- Cross-piece that holds the two rails of a moving mast stage parallel. Two are used.
- Datum: x from the centre line, y forward, z from the floor with the mast down.
- The rails are steel channels. Their rear flanges end at x = 240 each side and fill y = 1,100 to 1,115.
- Lower edges of the ties at z = 264 and z = 720.
- An inductive switch looks up at the lower tie from z = 260, at x 20, y 1,108. Range 10.
- Room: the lift chains' rear runs and their anchors lie behind y = 1,050; the carriage moves ahead of y = 1,138, except for its rollers. These run on the front faces of the rear flanges, from x = 242 outward, with 0.4 of play between front and rear flange, and the lower pair runs past both ties. A height switch stands 4 behind the right rear flange, at x = 252, z = 390.
- Load: 2,000 kg standing 100 off centre, on rollers 500 apart, pushes a rail sideways with 3.9 kN. The rollers run between z = 335 and 1,885, and a plate joins the rails again at z = 2,448.
- 400 a year, painted with the mast.

With chains behind and a carriage in front, the tie belongs in the thickness of the rail flanges. It is an S355 plate, 480 x 100 x 15, butted between the flange edges and welded. At 15 thick it lies flush with them front and back.

Square ends would leave the weld no groove, and a bead in front would jam the carriage's rollers, whose track starts 2 from the seam and leaves them 0.4 of play. So each end has a bevel of 10 x 45 degrees along its rear edge, and is welded from behind only, with a bead at most 2 high, which passes the height switch.

The 100 height resists racking. The longest free stretch of rail is the 1,678 from the upper tie's middle to the plate at the top. A roller a third of the way up it gives about 4/27 x 3.9 kN x 1,678 mm = 0.97 kN m at the tie. On 15 x 100 that is 39 MPa, if the tie takes it all, and 73 MPa on a weld throat of 8 in the bevel.

The lower edge is straight and comes down to 4 above the switch, inside its range of 10, so the lower tie is also the switch's target and no separate flag is needed.

Both ties are the same rectangle, cut from plate and bevelled at the ends, with no holes or bends.

The part in FreeCAD (millimetres):

```python
"""Inner tie, drawn lying flat: x from the centre line, y up from its lower edge, z from its front face to the rear."""

import FreeCAD as App
import Part
from FreeCAD import Vector

RAIL_H = 55
RAIL_T = 15
INNER_X = 295
INNER_TIE_H = 100
TIE_BEVEL = 10  # the groove for the weld, which is laid from behind only

half_length = INNER_X - RAIL_H
tie = Part.makeBox(2 * half_length, INNER_TIE_H, RAIL_T, Vector(-half_length, 0, 0))

# the rear edges at both ends
rear_ends = [
    e for e in tie.Edges
    if abs(e.CenterOfMass.z - RAIL_T) < 0.01 and abs(abs(e.CenterOfMass.x) - half_length) < 0.01
]
result = tie.makeChamfer(TIE_BEVEL, rear_ends)
Part.show(result)
```
